This part joins a robot's swinging track arm to the shaft that turns it. Datum: the inner face of the arm's plate, on the shaft axis.

Inboard:
- Plain bush, 50 mm bore, from 26 to 46 mm; its thrust flange faces the arm at 23.5 mm.
- Lip seal for a 60 mm surface, 14 to 22 mm.
- The fixed bearing carrier's face is at 13 mm.

Outboard:
- Arm plate, 15 mm thick, 60 mm bore, eight countersunk M10 clearance holes on a 46 mm radius.
- Lip seal for a 50 mm surface, 47 to 55 mm. It turns with the track's sprocket, at 64 rpm.
- A ball bearing's inner ring rests against the part at 60 mm.

Shaft: external spline, module 1, 38 teeth, 25° flanks, 40 mm outside.

Loads: 1,500 N m at the peak, and 3.5 kN across the axis, 84 mm outboard. It swings through 155° in mud and water. 200 a year.

Every diameter here serves a neighbour, so the part is a stepped sleeve, turned from C45. It is 107 mm long, from 47 mm inboard to 60 mm outboard.

The inboard journal is 49.94 mm, for a running fit in the bush. A step up to 60 mm gives the seal its surface and forms the thrust shoulder, 0.3 mm off the bush's flange. A flange 114 mm across and 10 mm thick backs the arm plate and passes the carrier with 3 mm. A 59.94 mm spigot centres the plate. Outboard of it, a 50 mm surface takes the second seal.

Bare seal surfaces wouldn't last in mud. Turned C45 is near 200 HB and rusts, where a lip in dirt wants about 55 HRC and no turning marks. So both surfaces get 0.05 mm of hard chrome, which is over 60 HRC, plunge-ground to 60 and 50 mm. They are turned 0.1 mm under size for it and plated 0.1 mm thick, so that grinding has 0.05 mm to take off; journal, spigot and spline are masked and keep their fits.

A 0.5 mm chamfer would catch the lips as they slide on. The edge that enters each seal therefore has a 30° lead-in, 2 mm deep and 3.5 mm long; the thrust shoulder keeps 3 mm of its 5. The outboard end face is still 46 mm across, enough for the bearing's inner ring of about 44 mm. The inboard lead-in ends at 19.7 mm, 2.3 mm under its seal, so the carrier's designer is asked for a seal with a single lip, facing the arm, where the surface is a full 60 mm.

Eight M10 threads go through the flange, one diameter long in steel. At the peak each screw's share is 1,500 / 0.046 / 8 = 4.1 kN.

The spline is broached through the full length. With all teeth bearing, 78 kN over about 6,100 mm² is 13 MPa. That leaves room for the uneven sharing a real spline has.

The model, in CadQuery:

```python
"""Flipper hub. z = 0 is the face that the plate lies on."""

import math
import cadquery as cq

ARM_BELT_X = 230
FLIPPER_T = 15
FLIPPER_X = 186
END_FLOAT = 0.3
SPROCKET_SEAT = 30
BUSH_X = 160
AXLE_JOURNAL = 50
AXLE_BUSH_L = 20
AXLE_BUSH_FLANGE = 2.5
RUNNING = 0.06
SHAFT_MODULE, SHAFT_TEETH, SHAFT_FLANK, SHAFT_MAJOR, SHAFT_MINOR = 1, 38, 25, 40, 37  # the shaft's involute spline, and the bore of its hubs; DIN 5480 has 30 degree flanks, so its broaches don't suit
LEAD_IN = 0.5
SEAL_LEAD = (2, 3.5)  # depth and length of the lead-in on the edge that enters each lip seal


def polar(r, degrees):
    return r * math.cos(math.radians(degrees)), r * math.sin(math.radians(degrees))


def half_section(points):
    """The (r, z) outline of a turned piece, counterclockwise, with a lead-in chamfer on each square outer corner."""
    points = [cq.Vector(*p) for p in points]
    outline = []
    for before, corner, after in zip(points[-1:] + points, points, points[1:] + points[:1]):
        a, b = corner - before, after - corner
        if min(a.Length, b.Length) >= 3 * LEAD_IN and a.normalized().cross(b.normalized()).z > 0.99:
            outline += [corner - a.normalized() * LEAD_IN, corner + b.normalized() * LEAD_IN]
        else:
            outline.append(corner)
    return [(p.x, p.y) for p in outline]


def turn(*points):
    return cq.Workplane("XZ").polyline(half_section(points)).close().revolve(360, (0, 0, 0), (0, 1, 0))


def involute_teeth(module, teeth, z0, z1, pressure, tip):
    """Straight teeth along z with the root fillet that a hob leaves, one of them toward +x; tip is a diameter."""
    r, pressure, dedendum = module * teeth / 2, math.radians(pressure), module * 1.25
    base, tip, root, slope = r * math.cos(pressure), tip / 2, r - dedendum, math.tan(pressure)
    thickness = module * math.pi / 2
    involute = lambda a: math.tan(a) - a
    nose, foot = 0.2 * module, []  # the hob's tip radius, and the radii and half angles of the fillet
    for lean in ((math.pi / 2 - pressure) * f for f in (0, 0.35, 0.65, 0.85, 1)):
        rolled = (dedendum - nose) * math.tan(lean)
        x, y = root + nose * (1 - math.cos(lean)), rolled + nose * math.sin(lean)
        foot.append((math.hypot(x, y), (thickness / 2 + (dedendum - nose) * slope + nose / math.cos(pressure) + rolled) / r - math.atan2(y, x)))
    start = foot[-1][0]
    flank = [(q, thickness / 2 / r + involute(pressure) - involute(math.acos(base / q))) for q in (start + (tip - start) * f for f in (0.12, 0.35, 0.65, 1))]
    spots = lambda points, k, side: [polar(q, k * 360 / teeth + side * math.degrees(half)) for q, half in points]
    side, outline = (foot + flank)[::2], []  # arcs through these points
    for k in range(teeth):
        outline += spots(side, k, -1) + spots(side[-1:], k, 0) + spots(side[::-1], k, 1) + spots(side[:1], k + 0.5, 0)
    profile = cq.Workplane("XY", origin=(0, 0, z0)).moveTo(*outline[0])
    for middle, end in zip(outline[1::2], outline[2::2] + outline[:1]):
        profile = profile.threePointArc(middle, end)
    return profile.close().extrude(z1 - z0)


def hub_spline(z0, z1):
    return involute_teeth(SHAFT_MODULE, SHAFT_TEETH, z0, z1, pressure=SHAFT_FLANK, tip=SHAFT_MAJOR + SHAFT_MODULE / 2)


HUB_X = BUSH_X - AXLE_BUSH_L - 1
HUB_END_X = ARM_BELT_X + SPROCKET_SEAT - 14

low, high = HUB_X - FLIPPER_X, HUB_END_X - FLIPPER_X
shoulder, (deep, long) = BUSH_X + AXLE_BUSH_FLANGE + END_FLOAT - FLIPPER_X, SEAL_LEAD
bore, journal, spigot = SHAFT_MINOR / 2, (AXLE_JOURNAL - RUNNING) / 2, (60 - RUNNING) / 2
inner_seal, outer_seal = 60 / 2, AXLE_JOURNAL / 2  # radii over the hard chrome, as plunge-ground

hub_bolts = cq.Workplane("XY").polarArray(46, 0, 360, 8).circle(10 / 2).extrude(-10)

result = (
    turn((bore, low), (journal, low), (journal, shoulder), (inner_seal - deep, shoulder), (inner_seal, shoulder + long), (inner_seal, -10), (57, -10), (57, 0),
         (spigot, 0), (spigot, FLIPPER_T + 1), (outer_seal, FLIPPER_T + 1), (outer_seal, high - long), (outer_seal - deep, high), (bore, high))
    .cut(hub_spline(low, high))
    .cut(hub_bolts)
)
```
